- The outer end of a wishbone: it joins two tubes to a ball joint. 960 a year, for upper and lower arms on all four wheels.
- Datum: the ball's centre, in the tubes' plane.
- Tubes: 28 x 3 mm, welded on 72 mm inboard, 19 mm to each side, each splayed by 21 degrees.
- Ball joint: a 38 mm press-in housing. Its 44 mm flange bears 5 mm from the centre on the stud's side, and a circlip closes it 23 mm behind the flange.
- On some arms a drop link is bolted to one flank with M10, 60 mm inboard, and pushes with up to 3.3 kN.
- Loads at the ball: 3.3 kN upright at full bump, 3.4 kN lengthwise in braking.
- The rim, 324 mm inside, begins 23 mm inboard of the ball; its axis passes 100 mm from the ball, on the stud's side. The wheel steers 33 degrees and the arm droops 25.

Two different thicknesses meet here. The tubes want 4 mm of land all round for a fillet as strong as their wall, which makes a face of 76 x 36 mm. The ball joint grips only 23 mm. So the block is full thickness for its first 24 mm and then stepped down on the stud's side. At the step, 3.3 kN × 48 mm on 76 x 23 mm, less two 8 mm chamfers, give 26 MPa.

I saw it from S355 flat bar, which welds well, and mill it from both sides; forging dies would not pay. The seat is bored to 37.95 mm after welding, so that heat cannot spoil the press fit. At least 9 mm of wall surrounds it.

The flanks taper to a 52 mm nose. The back edges carry 8 mm chamfers, because those corners come closest to the rim at full droop and lock. Both flanks are tapped M10, 20 mm deep, so one piece serves every arm.

The model, in CadQuery:

```python
"""Arm apex. Stepped down on the stud's side, and bored for the ball joint; a drop link is bolted to either flank. Its back edges are chamfered, to clear the rim.

The origin lies midway between the tubes, on the face that they are welded to; the ball's centre is at y = 72, and the stud points to +z.
"""

import cadquery as cq

HOUSING_D = 38
HOUSING_TOP = 5
ARM = 300
APEX_W, APEX_T, APEX_L, APEX_Y, APEX_NOSE, APEX_R, APEX_CHAMFER = 76, 36, 24, 228, 52, 22, 8  # 4 of land all round each leg, for a fillet as strong as its wall
DROP_THREAD = 20
SIDES = (-1, 1)

HOUSING_SEAT = HOUSING_D - 0.05
APEX_BALL = ARM - APEX_Y
APEX_END = APEX_BALL + HOUSING_D / 2 + 9


def mirrored(half):
    """A half outline on +x, and its other half."""
    return [*half, *((-x, y) for x, y in half[::-1])]


def drill(side, d, depth):
    """A hole into a flank, square to it."""
    return cq.Workplane("YZ", origin=(side * half, APEX_L / 2, 0)).circle(d / 2).extrude(-side * depth)


half, r, back = APEX_W / 2, HOUSING_SEAT / 2, -APEX_T / 2

part = (
    cq.Workplane("XY", origin=(0, 0, back))
    .polyline(mirrored([(half, 0), (half, APEX_L), (APEX_NOSE / 2, APEX_END)]))
    .close()
    .extrude(APEX_T)
    .edges("|Z and >Y")
    .fillet(APEX_R)
)

step = (
    cq.Workplane("XY", origin=(0, (APEX_L + APEX_END) / 2, HOUSING_TOP))
    .rect(APEX_W, APEX_END - APEX_L)
    .extrude(APEX_T)
)
bore = (
    cq.Workplane("XZ", origin=(0, APEX_BALL, 0))
    .polyline([(0, back), (r, back), (r, HOUSING_TOP - 0.8), (r + 0.8, HOUSING_TOP), (0, HOUSING_TOP)])
    .close()
    .revolve(360, (0, 0), (0, 1))
)
part = part.cut(step).cut(bore)

for s in SIDES:
    chamfer = (
        cq.Workplane("XZ")
        .polyline([(s * half, back + APEX_CHAMFER), (s * half, back), (s * (half - APEX_CHAMFER), back)])
        .close()
        .extrude(-APEX_END)
    )
    part = part.cut(chamfer).cut(drill(s, 10, DROP_THREAD)).cut(drill(s, 8.5, DROP_THREAD + 4))

result = part
```
